A spinning drive of 0.15 kg hangs on three of these mounts and runs at 6000 rpm with up to 3 N of imbalance; its sideways natural speed should lie below 2000 rpm. Each mount snaps into a 12 mm hole in a plastic floor 2 mm thick and holds a post through its middle, 6.2 mm thick at the washer and drafted to 6.5 mm at the shoulder, clamped between an 8 mm shoulder and a 15 mm washer whose faces stand 8.7 mm above and below the floor's mid-plane. It works from 4 to 40 °C, may meet water and 70% alcohol, and 30,000 are needed a year.

The target fixes the stiffness. At 2000 rpm, 209² × 0.15 = 6.6 N/mm for all three, so each may have at most 2.2 N/mm sideways. A solid bush in so short a space would be far stiffer.

I make a hollow barrel of soft silicone, 30 Shore A, which changes little in a cold room. Its wall is 0.8 mm beyond the neck and its bore 9.1 mm, so the post stands free by 1.3 to 1.4 mm and only the ends, with 6.1 mm holes, grip it. I estimate 1.1 N/mm sideways, which puts the natural speed at √(3300 / 0.15) = 148 rad/s, or 1400 rpm; to be tested.

Free length is 18 mm against 17.4 mm between the clamping faces, so each end is squeezed by 0.3 mm and cannot rattle. Two lips of 14 mm hold the neck in the floor. The part is pressed round a core and stretched off it.

CAD program (FreeCAD, mm):

```python
"""Grommet. A hollow barrel of 30 Shore A that grips its post at the ends only: 1.1 N/mm sideways and 3 N/mm along it.
Loaded, the drive passes two critical speeds on its way up: near 1300 rpm it mostly sways, a little below the 1400 rpm of swaying alone,
and near 3400 rpm it mostly rocks."""

import FreeCAD as App
import Part
from FreeCAD import Vector

WALL = 2
GROMMET_D, GROMMET_H, GROMMET_HOLE, GROMMET_BORE, GROMMET_GRIP, GROMMET_T, GROMMET_LIP = 14, 18, 12, 9.1, 6.1, 0.8, 1.2

grip, bore, end, lip = GROMMET_GRIP / 2, GROMMET_BORE / 2, GROMMET_H / 2, WALL / 2 + GROMMET_LIP
web = end - GROMMET_LIP
points = [(bore, 0), (GROMMET_HOLE / 2, 0), (GROMMET_HOLE / 2, WALL / 2), (GROMMET_D / 2, WALL / 2), (GROMMET_D / 2, lip), (bore + GROMMET_T, lip), (bore + GROMMET_T, web),
          (grip + GROMMET_T, web), (grip + GROMMET_T, end), (grip, end), (grip, web - GROMMET_T), (bore, web - GROMMET_T)]
section = Part.Face(Part.makePolygon([Vector(x, 0, z) for x, z in points + points[:1]]))
half = section.revolve(Vector(0, 0, 0), Vector(0, 0, 1), 360)
half = half.makeFillet(0.4, [e for e in half.Edges if isinstance(e.Curve, Part.Circle) and lip - 0.1 < e.CenterOfMass.z < end - 0.1])
grommet = half.fuse(half.mirror(Vector(0, 0, 0), Vector(0, 0, 1))).removeSplitter()

result = grommet
Part.show(result)
```
